We need a nut that does two jobs at each corner of an air cylinder's covers: it tightens a tie rod, and it offers the customer an M10 thread for a flange or foot. There are eight per cylinder, 160,000 a year.

Datum is the top of the cover's lug, z outward. The lug is aluminium, round, 21.4 mm across at the top, with a 14.5 mm hole 32 mm deep. The tie rod comes up this hole; its M10 thread runs from z = -25.5 to its tip at z = -10. The customer's plate rests on the nut at z = 9.5, and his screw needs 17 mm of thread.

The rod pulls 7 kN as tightened with a spanner, 10.8 kN hot. Damp air.

The rod's tip lies 10 mm below the lug's top, so a plain nut would never reach it. This one has a sleeve 24 mm long that goes down the hole and takes 14 mm of the rod's thread. Above the tip, 10 + 9.5 = 19.5 mm stays free for the customer's screw. One M10 thread runs right through.

The sleeve is 14.2 mm in diameter, a loose fit in the hole. Its tension section is (14.2² - 10²) x π/4 = 80 mm², so 10.8 kN gives 135 MPa.

The head is 9.5 mm high, as the plate's position demands, and 19 mm across flats. Its corners are trimmed to 21.4 mm, so they don't overhang the lug.

At 160,000 a year it is cold-formed from C10C, pierced, tapped and zinc plated. Turning would cut about half the bar away beside the sleeve. Nothing is undercut, and a 0.2 mm radius joins head and sleeve.

CAD program (CadQuery, mm):

```python
"""Sleeve nut. The head bears on z = 0. The tie rod takes the inner end of the thread, a mounting screw the outer."""

import math

import cadquery as cq

TIE_THREAD = 10
EDGE = 0.5  # usual chamfer
HEAD_AF, HEAD_D, HEAD_H, HEAD_EDGE = 19, 21.4, 9.5, 0.7
SLEEVE_D, SLEEVE_L, SLEEVE_EDGE, HEAD_ROOT = 14.2, 24, 0.3, 0.2
SLEEVE_NUT = [(TIE_THREAD, SLEEVE_EDGE - SLEEVE_L), (TIE_THREAD + 2 * SLEEVE_EDGE, -SLEEVE_L), (SLEEVE_D - 2 * SLEEVE_EDGE, -SLEEVE_L), (SLEEVE_D, SLEEVE_EDGE - SLEEVE_L), (SLEEVE_D, 0), (HEAD_D, 0),
              (HEAD_D, HEAD_H - HEAD_EDGE), (HEAD_AF - EDGE, HEAD_H), (TIE_THREAD + 2 * SLEEVE_EDGE, HEAD_H), (TIE_THREAD, HEAD_H - SLEEVE_EDGE)]


def half_section(*points):
    """A closed profile through (diameter, z) points, to revolve about the z axis."""
    return cq.Workplane("XZ").polyline([(d / 2, z) for d, z in points]).close()


hexagon = (
    cq.Workplane("XY", origin=(0, 0, -SLEEVE_L))
    .polygon(6, HEAD_AF / math.cos(math.pi / 6))
    .extrude(SLEEVE_L + HEAD_H)
)

nut = (
    half_section(*SLEEVE_NUT)
    .revolve(360, (0, 0, 0), (0, 1, 0))
    .edges("%CIRCLE")
    .filter(lambda e: abs(e.Center().z) < 1e-3 and abs(e.radius() - SLEEVE_D / 2) < 1e-3)
    .fillet(HEAD_ROOT)
    .intersect(hexagon)
)

result = nut
```
